- Part of a forehead rest: a cross piece that tips in a fork and lets the rest's rod slide through it.
- Datum: centre of the barrel, where the tilt axis and the rod's axis cross at right angles.
- Fork: inner faces 30 mm apart, a friction washer 24 mm across and 1 mm thick inside each.
- Two hand knobs with M6 studs come in along the tilt axis, one from each side. Their tips reach to 6.6 mm from the centre. Tightened, they lock the tilt.
- Rod: 12 mm, aluminium. A third knob, M6 x 16, comes from the rear, square to both axes, and clamps it.
- Load: 15 N from the forehead, 193 mm up the rod.
- Set by hand many times a day. 2,000 a year.

Three short threads, tightened by hand every day, decide the material: steel, free-cutting because nearly all the work is turning and drilling. In aluminium they would wear.

The barrel is 24 mm across, to match the friction washers, and 28 mm long, which with the two washers fills the 30 mm fork. The forehead's moment is 15 N x 0.193 m = 2.9 Nm. With lining at a friction of about 0.3 and a mean radius of 8 mm, each side needs some 600 N, which a hand knob on M6 can give.

The rod's hole is 12.1 mm. The end threads run into it, but the studs stop 6.6 mm from the centre and the hole begins at 6.05, so they can't touch the rod. About 7.4 mm of thread carries each stud. The rear thread also opens into the hole, because there the knob must press on the rod. The barrel is tumbled and blackened.

CAD program (CadQuery, mm):

```python
"""Barrel."""

import cadquery as cq

FORK_W = 30
BARREL_D = 24
BARREL_L = FORK_W - 2
CROSS_D = 12.1
TAP_D = 6

# Barrel with chamfered rims
blank = (
    cq.Workplane("XY")
    .circle(BARREL_D / 2)
    .extrude(BARREL_L / 2, both=True)
    .faces("<Z or >Z")
    .edges()
    .chamfer(0.5)
)

# Cross bore, and the tapped holes that open into it from the side and both ends
cross_bore = cq.Workplane("XZ").circle(CROSS_D / 2).extrude(BARREL_D, both=True)
side_hole = cq.Workplane("YZ").circle(TAP_D / 2).extrude(BARREL_D)
end_holes = cq.Workplane("XY").circle(TAP_D / 2).extrude(BARREL_L, both=True)

result = blank.cut(cross_bore).cut(side_hole).cut(end_holes)
```
